- Ties the upper right of a kiosk's front skin to its steel frame.
- Datum: the fixing point on top of the frame's rail, which has an M6 thread there. Its washer is 17 mm across.
- The skin's inner face passes about 40 mm outboard of that point at rail height. It leans inward by about 28° going up and is doubly curved (CAD surface supplied). The skin is ABS and must show no fixing outside.
- The skin halves vary, so the skin must be able to move 2.5 mm in any direction on the rail before it is tightened.
- Worst load: a visitor's 200 N push, taken by this point alone.
- Quantity: 60 a year.

The outer end has to match a doubly curved, leaning wall. Printing in PA12 gives that face directly, with no tool, and leaves 0.15 mm for adhesive, measured level, which is 0.13 mm square to the leaning face.

The block is 40 mm wide and 16 mm thick. Its bonded face is then roughly 700 mm², and 200 N over it is about 0.3 MPa. A push along the skin, front to back, also turns the block about its one screw: 200 N × 40 mm is 8000 N·mm. If the bond has to take all of that, the ends of its 40 × 18 mm face see another 1.7 MPa. Some 2 MPa in all is still modest for a structural adhesive, but it must be one that is rated for both ABS and PA12. Nothing pierces the skin.

An 11 mm hole around the M6 screw gives the 2.5 mm of adjustment each way. The block runs 12 mm inboard of the hole's centre: the washer's 8.5 mm radius plus 2.5 mm of shift is 11 mm, so the washer always lies fully on the block.

The part in build123d (millimetres):

```python
"""Top block right, drawn where it stands in the kiosk: x points outboard, y to the back, z up.

The fixing point on the rail, the brief's datum, lies at (470, 152.09, 1286.96).
"""

import functools
import math
from build123d import *

UP = (Align.CENTER, Align.CENTER, Align.MIN)
CUT = Mode.SUBTRACT
BOND = 0.15  # glue line on curved faces
WALL = 5
SEAM_Y = 260  # widest plane, where the front and rear halves meet
SEAM_RISE, SEAM_RUN = 0.009, 100  # the halves run out into a faint ridge at the seam, for draft
SKIRT_Z, CROWN_Z, TOP_Z = 85, 1365, 1612
EGG = [(85, 446, 668, 470), (400, 552, 728, 570), (750, 600, 800, 630), (1100, 580, 790, 635), (1400, 446, 548, 520)]
EGG_FULL = (3.05, 2.1)  # how full the section is at the floor and at the top: 2 is an ellipse
FOOT_AT, FOOT_SIZE, FOOT_BLEND, FOOT_DRAFT = (301, -268, 165), (136, 152, 160), 26, 0.05


def through(rows, x):
    """The smooth curve through the rows (x, value), at x."""
    return sum(v * math.prod((x - q) / (p - q) for q, _ in rows if q != p) for p, v in rows)


@functools.cache
def egg_row(z):
    """Half width squared, width over depth to the front and to the back, and fullness."""
    square = through([(r[0], r[1] ** 2) for r in EGG] + [(TOP_Z, 0)], z)
    front, back = (through([(r[0], r[1] / r[k]) for r in EGG], min(z, TOP_Z)) for k in (2, 3))
    return square, front, back, EGG_FULL[0] + (EGG_FULL[1] - EGG_FULL[0]) * z / TOP_Z


def egg(x, y, z, narrow=1):
    """Negative inside the body with its two feet blended in, positive outside."""
    square, front, back, n = egg_row(z)
    radius = (abs(x / narrow) ** n + abs((y - SEAM_Y) * (front if y < SEAM_Y else back)) ** n) ** (1 / n)
    radius *= 1 - SEAM_RISE * math.exp(-abs(y - SEAM_Y) / SEAM_RUN)
    body = (radius ** 2 - square) / (2 * EGG[1][1])
    behind = 2.8 if y > FOOT_AT[1] else 1  # the heel runs out along the body's side
    foot = (math.hypot(*((p - c) / s / k for p, c, s, k in zip((abs(x) - FOOT_DRAFT * (y - FOOT_AT[1]), y, z), FOOT_AT, FOOT_SIZE, (1, behind, 1)))) - 1) * FOOT_SIZE[0]
    return -FOOT_BLEND / 3 * math.log(math.exp(-3 * body / FOOT_BLEND) + math.exp(-3 * foot / FOOT_BLEND))


def egg_normal(x, y, z, narrow=1):
    g = [egg(x + i, y + j, z + k, narrow) - egg(x - i, y - j, z - k, narrow) for i, j, k in ((0.5, 0, 0), (0, 0.5, 0), (0, 0, 0.5))]
    size = math.hypot(*g) or 1
    return [v / size for v in g]


def egg_along(start, way, depth=0, narrow=1, far=900):
    """Where a ray from inside comes to lie depth under the skin."""
    def outside(r):
        p = [s + r * w for s, w in zip(start, way)]
        return egg(*([c + depth * n for c, n in zip(p, egg_normal(*p, narrow))] if depth else p), narrow) > 0
    lo, hi = 0, far
    for _ in range(19):
        lo, hi = (lo, (lo + hi) / 2) if outside((lo + hi) / 2) else ((lo + hi) / 2, hi)
    return Vector(start) + Vector(way) * lo


def egg_curve(z, side, depth=0, narrow=1, steps=14):
    """The front (-1) or back (1) of the level section at z, from right to left."""
    half = [egg_along((0, SEAM_Y, z), (math.cos(a), side * math.sin(a), 0), depth, narrow) for a in (k * math.pi / 2 / steps for k in range(steps + 1))]
    points = half + [Vector(-p.X, p.Y, p.Z) for p in half[-2::-1]]
    pace, draft = (half[1] - half[0]).length, half[0].X * SEAM_RISE / SEAM_RUN
    return Edge.make_spline(points, [Vector(-draft, side, 0) * pace, Vector(-draft, -side, 0) * pace], parameters=list(range(len(points))), scale=False)


def levels(z0, z1, count):
    return tuple(z0 + (z1 - z0) * k / count for k in range(count + 1))


FRONT_LEVELS, REAR_LEVELS, WINDOW_LEVELS = levels(SKIRT_Z - 32, CROWN_Z + 32, 38), levels(SKIRT_Z - 32, CROWN_Z + 32, 14), levels(460, 1320, 12)


def egg_half(side, depth=0, narrow=1):
    """The solid front (-1) or rear (1) half of the body, depth under its skin. It runs on past the seam."""
    return egg_loft(side, depth, narrow)


@functools.cache
def egg_loft(side, depth, narrow):
    heights, steps = (WINDOW_LEVELS, 12) if narrow != 1 else (FRONT_LEVELS, 24) if side < 0 else (REAR_LEVELS, 12)
    sections = []
    for z in heights:
        curve = egg_curve(z, side, depth, narrow, steps)
        a, b = curve @ 0, curve @ 1
        c, d = (p + Vector(p.X * SEAM_RISE / SEAM_RUN, -side, 0) * (20 + depth) for p in (b, a))
        sections.append(Wire([curve, Edge.make_line(b, c), Edge.make_line(c, d), Edge.make_line(d, a)]))
    return Solid.make_loft(sections)


def slab(x0, x1, y0, y1, z0, z1, mode=Mode.ADD):
    """A box between its six faces."""
    with Locations(((x0 + x1) / 2, (y0 + y1) / 2, (z0 + z1) / 2)):
        return Box(abs(x1 - x0), abs(y1 - y0), abs(z1 - z0), mode=mode)


def rod(at, way, d, length, mode=Mode.ADD):
    """A cylinder from a point, along a way."""
    with Locations(Plane(at, z_dir=way)):
        return Cylinder(d / 2, length, align=UP, mode=mode)


def bore(at, way, d, length):
    return rod(at, way, d, length, CUT)


TUBE = 38.1
TOWER_Y = (130, 580)
TOWER_Z = 1290
TOP_BLOCK_X = (470, 390)
BLOCK_H = 16
BLOCK_HOLE = 11  # under a wide washer: each half can be shifted 2.5 to close the seam
PLATE_T = 3.04
RAIL_Z = TOWER_Z - PLATE_T  # top of the frame


@functools.cache
def shell_block(x, y, z):
    """A block that is bonded to the right wall and screwed down on the frame at x, y, z."""
    room = Pos(-BOND, 0, 0) * egg_half(-1 if y < SEAM_Y else 1, WALL)
    with BuildPart() as block:
        slab(x - 12, x + 80, y - 20, y + 20, z, z + BLOCK_H)
        add(room, mode=Mode.INTERSECT)
        bore((x, y, z), (0, 0, 1), BLOCK_HOLE, BLOCK_H)
    return block.part


result = shell_block(TOP_BLOCK_X[0], TOWER_Y[0] + PLATE_T + TUBE / 2, RAIL_Z)
```
